- Datum: the wheel's own axis and underside, z up.
- It takes the drive from a small brass pinion and hands it to a second one, fixed in its middle. The pair turns freely on a shaft in a servo.
- Driving pinion: 7 teeth, module 0.3, 20 degrees, profile shift +0.55, centre 5.85 mm away, toothed from z −0.4 to 1.6.
- Fixed pinion: 8 teeth, module 0.3, shift +0.55. From z 0 to 1.0 its teeth are turned down to 2.81 mm; above that a shoulder of full teeth, 3.24 mm across. It is pressed in from above.
- A 2.5 mm collar lies 0.1 mm below and must keep the wheel from sliding off.
- Case wall at radius 5.07 mm; another wheel at z 1.7.
- Stalled torque 18 mN m. Greased. 200,000 a year.

The centres fix the teeth: 2 × 5.85 / 0.3 = 39, less 7, leaves 32. Shifted in by 0.55 to match the pinion, the wheel is 9.87 mm across and clears the wall by 0.14 mm.

The thickness is 1.0 mm, the length of the stub. At 18 mN m the teeth carry 18 / 4.8 = 3.8 N, which is little for aluminium 7075. It is light, and hobs cleanly after turning from bar.

The hole is broached to the stub's own form: a 2.3 mm core with eight keyways out to 2.8 mm. The stub is 0.01 mm tight over its tips, and its flanks have 0.015 mm of room. Eight keys, 0.25 mm high, take the torque at under 10 MPa. The core is narrower than the 2.5 mm collar, so the wheel can't drop off its pinion. A 0.1 mm chamfer on top guides the stub in.

The model, in build123d:

```python
"""Second wheel."""

import math
from build123d import *

MODULE = 0.3
PRESSURE_ANGLE, SHIFT, BACKLASH = 20, 0.55, 0.015  # pinions are shifted out and wheels in; the backlash comes off each tooth
WHEEL_2 = 32
PINION_2 = 8
PINION_3 = 8
TIP_RELIEF = 0.09  # off each pinion's diameter, for a land at the tips
WHEEL_2_T = 1.0
STUB_STEP = 0.22
KEY_H = 0.25
KEY_PLAY = 0.015
LEAD_IN = 0.1
DOWN = (Align.CENTER, Align.CENTER, Align.MAX)


def shift_of(teeth):
    return SHIFT if teeth <= PINION_3 else -SHIFT


def tip_d(teeth):
    return MODULE * (teeth + 2 + 2 * shift_of(teeth)) - (TIP_RELIEF if teeth <= PINION_3 else 0)


def seat_d(teeth):
    """Over a pinion's topped teeth, in its wheel."""
    return round(tip_d(teeth) - 2 * STUB_STEP, 1)


def gear_outline(teeth, play=0.0):
    """Involute teeth, with one of them on +x; play thickens each flank."""
    alpha, shift, outside = math.radians(PRESSURE_ANGLE), shift_of(teeth), tip_d(teeth)
    base, root, beyond = MODULE * teeth / 2 * math.cos(alpha), MODULE * (teeth / 2 - 1.25 + shift), outside / 2 + 0.01
    half_tooth = (math.pi / 2 + 2 * shift * math.tan(alpha) + (2 * play - BACKLASH) / MODULE) / teeth + math.tan(alpha) - alpha

    def flank(r, side):
        roll = math.acos(min(base / r, 1))
        angle = side * (math.pi / teeth - half_tooth + math.tan(roll) - roll)
        return r * math.cos(angle), r * math.sin(angle)

    foot = max(base, root)
    radii = [foot + (beyond - foot) * (k / 4) ** 1.5 for k in range(5)]
    with BuildSketch() as gap:
        with BuildLine():
            for side in (1, -1):
                Spline(*[flank(r, side) for r in radii])
                if root < base:
                    Line(flank(root, side), flank(base, side))
            ThreePointArc(flank(root, 1), (root, 0), flank(root, -1))
            ThreePointArc(flank(beyond, 1), (beyond, 0), flank(beyond, -1))
        make_face()
    with BuildSketch() as outline:
        Circle(outside / 2)
        with PolarLocations(0, teeth, start_angle=180 / teeth):
            add(gap.sketch, mode=Mode.SUBTRACT)
    return outline.sketch


def seat_outline(teeth, turn):
    """The splined hole that takes a pinion's stub."""
    with BuildSketch() as seat:
        add(gear_outline(teeth, KEY_PLAY), rotation=turn)
        Circle(seat_d(teeth) / 2, mode=Mode.INTERSECT)
        Circle(seat_d(teeth) / 2 - KEY_H)
    return seat.sketch


teeth = WHEEL_2
thickness = WHEEL_2_T
pinion_teeth = PINION_2
turn = 0.0

bore_r = seat_d(pinion_teeth) / 2 - KEY_H
with BuildPart() as part:
    extrude(gear_outline(teeth), thickness)
    extrude(seat_outline(pinion_teeth, turn), thickness, dir=(0, 0, 1), mode=Mode.SUBTRACT)
    with Locations((0, 0, thickness)):
        Cone(0, bore_r + LEAD_IN, bore_r + LEAD_IN, align=DOWN, mode=Mode.SUBTRACT)

result = part.part
```
